This is the body of a mains-powered hot-air blower; its 86 mm fan turns at 18,000 rpm and draws 8 litres a second past the motor. Measure from the fan's axis and the motor's mounting face. The motor has a 12 mm pilot and M4 threads at x ±11. On the same face a motor cover takes three M4 screws at radius 39 (30, 150, 270 degrees). The fan's blades begin 9.5 mm up. The outlet cover seats 34 mm up, with four M4 screws at radius 55.5 (45 degrees, then every 90), over a 99.6 mm disc. The carrier's flat lies at y -60, with M5 screws at x -54 and -26, 28.5 mm up. A latch spring, 11.5 mm across, bears at x -32, y -44, 4 mm deep. Two 2.5 mm heater leads must pass through near x 55 without meeting the fan, and an M5 earth screw is required. 300 a year.

So many seats refer to one axis that I mill the body from 6061 aluminium plate. It needs no casting tool, and the metal earths well.

The floor is 8 mm thick, which leaves the blades 1.5 mm of running gap. The chamber is 100 mm across, a close fit for the 99.6 mm disc. Around it the wall is 10 mm thick: the cover's threads fit in it, and so do two 4 mm lead holes, with about 3 mm of metal toward the chamber and toward the outside. A channel 3.5 mm deep in the back face brings the leads there, outside the fan chamber.

Six 14 mm inlets at radius 22 give 924 mm², so the air enters at about 9 m/s. They leave out 0 degrees, where the channel runs, and 270 degrees, where the earth screw sits.

One quarter of the round outline is squared off to make the carrier's flat, with M5 threads 10 mm deep. A 12.5 mm recess seats the spring. Two lobes and a shallow window shape the outside.

CAD program (FreeCAD, mm):

```python
"""Fan housing. z is the fan's axis, toward the outlet cover; the motor's mounting face is at z -12."""

from math import cos, hypot, radians, sin
import FreeCAD as App
import Part
from FreeCAD import Vector

PITCH = {3: 0.5, 4: 0.7, 5: 0.8, 6: 1, 8: 1.25, 10: 1.5}
CLEAR = {3: 3.4, 4: 4.5, 5: 5.5, 6: 6.6, 8: 9, 10: 11}
X, Z = Vector(1, 0, 0), Vector(0, 0, 1)


def plain(d, depth, plane, places):
    direction = plane.Rotation.multVec(Vector(0, 0, depth))
    return [
        Part.makeCylinder(d / 2, abs(depth), plane.multVec(Vector(x, y, 0)), direction)
        for x, y in places
    ]


def tapped(d, depth, plane, places):
    """Blind tapped holes: the thread, then the core drilled three pitches deeper."""
    sign = 1 if depth > 0 else -1
    core = round(d - PITCH[d], 1)
    threads = plain(d, depth, plane, places)
    cores = plain(core, depth + sign * 3 * PITCH[d], plane, places)
    return [t.fuse(c) for t, c in zip(threads, cores)]


def polar(r, angle):
    return r * cos(radians(angle)), r * sin(radians(angle))


def edges_along(shape, axis):
    return [e for e in shape.Edges if abs(e.tangentAt(e.FirstParameter).dot(axis)) > 0.999]


RISE = 76
LATCH_X = -32
FAN_D = 120
FAN_Z = (-12, 22)
FAN_WALL = 8
CHAMBER_D = 100
SPRING_Y = 32
SPRING_Z = (-25, -8)
HOLDER_SCREWS = [(x, 16.5) for x in (-54, -26)]
COVER_SCREWS = [polar(55.5, a) for a in (45, 135, 225, 315)]
BARREL_SCREWS = [polar(39, a) for a in (30, 150, 270)]
FAN_MOTOR_SCREWS = [(x, 0) for x in (-11, 11)]
FAN_FLOOR = FAN_Z[0] + FAN_WALL
INLETS, FAN_EARTH = [polar(22, a) for a in (45, 90, 135, 180, 225, 315)], (0, -22)
CHANNEL_R, CHANNEL_W, CHANNEL_DEEP, LEADS = (20, 58), 12, 3.5, [(55, y) for y in (-2.8, 2.8)]
WINDOW, WINDOW_Z, WINDOW_TURN, WINDOW_DEEP = (16, 22), 7, 16, 5

r = FAN_D / 2
height = FAN_Z[1] - FAN_Z[0]
z = FAN_Z[0]
bottom = App.Placement(Vector(0, 0, FAN_Z[0]), App.Rotation())
top = App.Placement(Vector(0, 0, FAN_Z[1]), App.Rotation())
seat = App.Placement(Vector(0, -r, 0), App.Rotation(X, 90))

# Round body with one square corner, and two lugs blended into the rim
start, side = Vector(0, -r, z), Vector(-r, 0, z)
corner_a, corner_b = Vector(-r, 2 - r, z), Vector(2 - r, -r, z)
corner_mid = Vector(2 - r, 2 - r, z) + Vector(*polar(2, 225), 0)
outline = [
    Part.Arc(start, Vector(*polar(r, 45), z), side),
    Part.LineSegment(side, corner_a),
    Part.Arc(corner_a, corner_mid, corner_b),
    Part.LineSegment(corner_b, start),
]
housing = Part.Face(Part.Wire([c.toShape() for c in outline])).extrude(Vector(0, 0, height))
lug_points = [
    Vector(*polar(*p), z) for p in ((56, 113), (63, 121), (63, 149), (56, 157), (56, 113))
]
side_lug = Part.Face(Part.makePolygon(lug_points)).extrude(Vector(0, 0, height))
# The cylinder's seam faces the axis, inside the body
screw_lug = Part.makeCylinder(18 / 2, height, Vector(-55.5, 0, z)).rotated(Vector(), Z, 180 + 45)
housing = housing.multiFuse([side_lug, screw_lug]).removeSplitter()
rim_edges = [
    e
    for e in edges_along(housing, Z)
    if e.CenterOfMass.y > 1 and abs(hypot(e.CenterOfMass.x, e.CenterOfMass.y) - r) < 0.01
]
housing = housing.makeFillet(8, rim_edges)

# Chamber and lead channel
chamber = Part.makeCylinder(CHAMBER_D / 2, FAN_Z[1] - FAN_FLOOR, Vector(0, 0, FAN_FLOOR))
channel = Part.makeBox(
    CHANNEL_R[1] - CHANNEL_R[0], CHANNEL_W, CHANNEL_DEEP, Vector(CHANNEL_R[0], -CHANNEL_W / 2, z)
)
channel = channel.makeFillet(3.3, edges_along(channel, Z))
housing = housing.cut(chamber).cut(channel)

# Holes
holes = (
    tapped(4, -10, top, COVER_SCREWS)
    + plain(4, FAN_WALL, bottom, BARREL_SCREWS)
    + plain(5, FAN_WALL, bottom, [FAN_EARTH])
    + tapped(5, -10, seat, HOLDER_SCREWS)
    + plain(CLEAR[4], FAN_WALL, bottom, FAN_MOTOR_SCREWS)
    + plain(14, FAN_WALL, bottom, INLETS)
    + plain(12, FAN_WALL, bottom, [(0, 0)])
    + plain(4, height, bottom, LEADS)
    + plain(12.5, SPRING_Z[1] - FAN_Z[0], bottom, [(LATCH_X, SPRING_Y - RISE)])
)
for hole in holes:
    housing = housing.cut(hole)

# Window recess in the rim
window = Part.makeBox(
    2 * WINDOW_DEEP,
    WINDOW[0],
    WINDOW[1],
    Vector(-r - WINDOW_DEEP, -WINDOW[0] / 2, WINDOW_Z - WINDOW[1] / 2),
)
window = window.makeFillet(3.5, edges_along(window, X)).rotated(Vector(), Z, -WINDOW_TURN)
result = housing.cut(window).removeSplitter()
Part.show(result)
```
